A drone motor's rotor needs a top that joins its shaft, its magnet-carrying steel ring and the propeller's seat, and runs true at 26,700 rpm with 10.4 N of thrust and 0.12 N m. All heights are below its top face: the ring, 28 mm outside and 25.7 mm in bore, ends at 1.4 mm; the windings come up to 2.8 mm between radii of 6.3 and 10.4 mm; and the upper bearing's inner ring, 4.3 mm across, lies at 4.0 mm. The shaft is ground to 2.995 mm and has a shoulder that rests on the top face, the seat, 20.5 mm across, lies on that face too and is held by two M1.6 screws at 6 mm radius, and air must reach the windings; 12,000 are needed a year.

Running true at this speed means that bore, ring seat and top face should share one axis, so the bell is turned from 6061-T6 bar. Slots and threads are milled afterwards, and the part is anodised with its bore plugged, since a film of 0.01 mm would take about as much off the bore's diameter and make the press half as tight again.

The disc is 2.4 mm thick and so passes the windings by 0.4 mm. A step of 25.66 mm centres the steel ring with 0.04 mm of play for the bond, and the ring butts against the rim.

The bore is 2.975 mm, a press fit of 0.02 mm, and 4 mm long. Thrust lifts the bell against the shaft's shoulder, so it doesn't rely on the press. Below the disc the hub narrows from 7 to 4.2 mm, so that its nose touches only the bearing's inner ring.

Four curved slots, 4.8 mm wide, let air through. The propeller's seat covers them out to a radius of 10.25 mm, so only their outer 1.65 mm is open, a little over a third of their 200 mm²; whether that keeps the windings cool enough at full thrust is still to be measured. The spokes between them are 3.2 mm at their narrowest, and the two M1.6 threads lie in line with two of them.

The part in build123d (millimetres):

```python
"""Motor bell. z runs up from the underside of the motor's base; the bell's top face lies at z = 14.6."""

from build123d import *

STACK_Z = 4.6
STACK_H = 6
VENT_R = 9.5
VENT_W = 4.8
BELL_VENT = 40
BELL_D = 28
RING_BORE = 25.7
BELL_LOW = 12.2
BELL_TOP = 14.6
BELL_EDGE = 1
BELL_STEP, HUB_D, HUB_NOSE_D, HUB_LOW = 13.2, 7, 4.2, 11
SHAFT_D = 3
SHAFT_PRESS = 0.02
JOURNAL_D = SHAFT_D - 0.005  # 3 g6: the shaft slides into its bearings by hand
SEAT_SCREW_R = 6
UP = (Align.CENTER, Align.CENTER, Align.MIN)
CUT = Mode.SUBTRACT


def turned(points):
    """A solid of revolution about z through (radius, height) points."""
    with BuildPart() as part:
        with BuildSketch(Plane.XZ):
            with BuildLine():
                Polyline(*points, close=True)
            make_face()
        revolve(axis=Axis.Z)
    return part.part


STACK_TOP = STACK_Z + STACK_H
EDGE = 0.3  # lead-in of turned seats


def vents(arc, first):
    with BuildSketch() as sketch:
        for k in range(4):
            with BuildLine(mode=Mode.PRIVATE) as line:
                CenterArc((0, 0), VENT_R, first + 90 * k - arc / 2, arc)
            SlotArc(line.edge(), VENT_W)
    return sketch.sketch


bore, step = (JOURNAL_D - SHAFT_PRESS) / 2, RING_BORE / 2 - 0.02
with BuildPart() as part:
    add(turned([(bore, STACK_TOP), (HUB_NOSE_D / 2, STACK_TOP), (HUB_NOSE_D / 2, HUB_LOW), (HUB_D / 2, HUB_LOW), (HUB_D / 2, BELL_LOW), (step - EDGE, BELL_LOW), (step, BELL_LOW + EDGE),
                (step, BELL_STEP), (BELL_D / 2, BELL_STEP), (BELL_D / 2, BELL_TOP - BELL_EDGE), (BELL_D / 2 - BELL_EDGE, BELL_TOP), (bore, BELL_TOP)]))
    extrude(vents(BELL_VENT, 45), BELL_TOP, dir=(0, 0, 1), mode=CUT)
    with PolarLocations(SEAT_SCREW_R, 2, 90):
        Cylinder(0.8, BELL_TOP, align=UP, mode=CUT)  # M1.6

result = part.part
```
